One screw holds a spin coater's chuck on its spindle, and the suction for the wafer has to pass through it. Measured from the seat under its head: the wafer's back lies 3.3 mm above and must not be touched, and the recess round the head is 7 mm wide. Below, a steel web 2 mm thick has a 4.7 mm hole, flared to 5.3 mm at the seat. The spindle's M4 thread begins at 2.7 mm and is 7 mm deep, with a 2.5 mm air bore beyond.

An O-ring of 3 mm bore and 1 mm cord is to rub in the web's hole and stop the screw from loosening at 10,000 rpm. If the chuck is put on wrongly it stands 6 mm high, and then the thread must not engage. The user tightens it to 0.4 N m with a PH1 screwdriver. It meets resist and isopropanol. 200 a year.

Length is bounded on both sides. A wrongly fitted chuck, held level, puts the thread 8.7 mm below the head, so the screw ends at 8 mm. Correctly fitted, it overlaps the spindle's thread by 5.3 mm.

- **Bore:** 1.5 mm right through for the air. Tightening to 0.4 N m pulls with about 0.4 / (0.2 x 0.004) = 500 N; over the 6 mm² left at the thread root that is 84 MPa, which 316 bears.
- **Neck:** 3.2 mm across and 1.5 mm long. It holds the O-ring, squeezed 25% in the web's hole, and gives the thread a run-out.
- **Head:** 6.5 mm across and 3 mm high, so its top stays 0.3 mm below the wafer and air can pass over it.
- **Drive:** a cross 3.8 mm long, 1 mm wide and 2 mm deep, with straight wings that a small end mill can cut.

It is turned from bar and passivated; 316 also resists the liquids.

The part in CadQuery (millimetres):

```python
"""Vacuum screw."""

import cadquery as cq

M4 = (4, 0.7)
EDGE = 0.5
HEAD_D, HEAD_H, HEAD_R = 6.5, 3, 0.7
CROSS_L, CROSS_W, CROSS_DEPTH, CROSS_CONE = 3.8, 1, 2, 2.4
SCREW_L, SCREW_BORE, NECK_D, NECK_L = 8, 1.5, 3.2, 1.5

screw = (
    cq.Workplane("XY")
    .circle(HEAD_D / 2)
    .extrude(HEAD_H)
    .faces(">Z")
    .edges()
    .fillet(HEAD_R)
    .faces("<Z")
    .workplane()
    .circle(NECK_D / 2)
    .extrude(NECK_L)
    .faces("<Z")
    .workplane()
    .circle(M4[0] / 2)
    .extrude(SCREW_L - NECK_L)
    .faces("<Z")
    .edges()
    .chamfer(EDGE)
    .faces(">Z")
    .workplane()
    .cskHole(SCREW_BORE, CROSS_CONE, 90)
)

# cross recess with straight wings and a flat floor
for angle in (0, 90):
    wing = (
        cq.Workplane("XY", origin=(0, 0, HEAD_H))
        .slot2D(CROSS_L, CROSS_W, angle)
        .extrude(-CROSS_DEPTH)
    )
    screw = screw.cut(wing)

result = screw
```
